Four box-section arms, 50 mm wide and 80 mm deep, meet at the centre of a large wheel at right angles to each other. Their inner ends stop 70 mm from the axis. Two of these parts, one on each side of the arms, join them into a rigid cross. In one wheel of each machine, one of the parts also carries a shaft coupling on its outer face: a 380 mm flange, 20 mm thick, with eight M16 bolts 35 mm long on a 340 mm circle. The coupling brings 15 kN across the axis and up to 6.4 kN m of torque. All are to be interchangeable. The yearly need is 160.

With a 600 mm diameter the disc covers each arm for 230 mm, long enough for weld seams that hold the arm against bending as well as pull. A disc on each side works like the flanges of a beam, 80 mm apart. It is laser cut from 15 mm S235.

The eight holes are tapped M16 after welding, so nobody has to hold nuts between the arms. The bolts pass through the 20 mm flange and use the full 15 mm of thread. The pattern starts 22.5° from an arm, which puts every hole 65 mm from the nearest arm's centreline and clear of its 25 mm half-width.

At peak torque each bolt's share is 6,400/0.17/8 = 4.7 kN, plus 1.9 kN of weight, which the clamped joint carries by friction. There is a 70 mm hole in the centre.

CAD program (CadQuery, mm):

```python
"""Hub disc."""

import cadquery as cq

HUB_D, HUB_T, HUB_HOLE, HUB_PCD, HUB_BOLTS = 600, 15, 70, 340, 8


result = (
    cq.Workplane("XY")
    .circle(HUB_D / 2)
    .circle(HUB_HOLE / 2)
    .polarArray(HUB_PCD / 2, 180 / HUB_BOLTS, 360, HUB_BOLTS)
    .circle(16 / 2)
    .extrude(HUB_T)
)
```
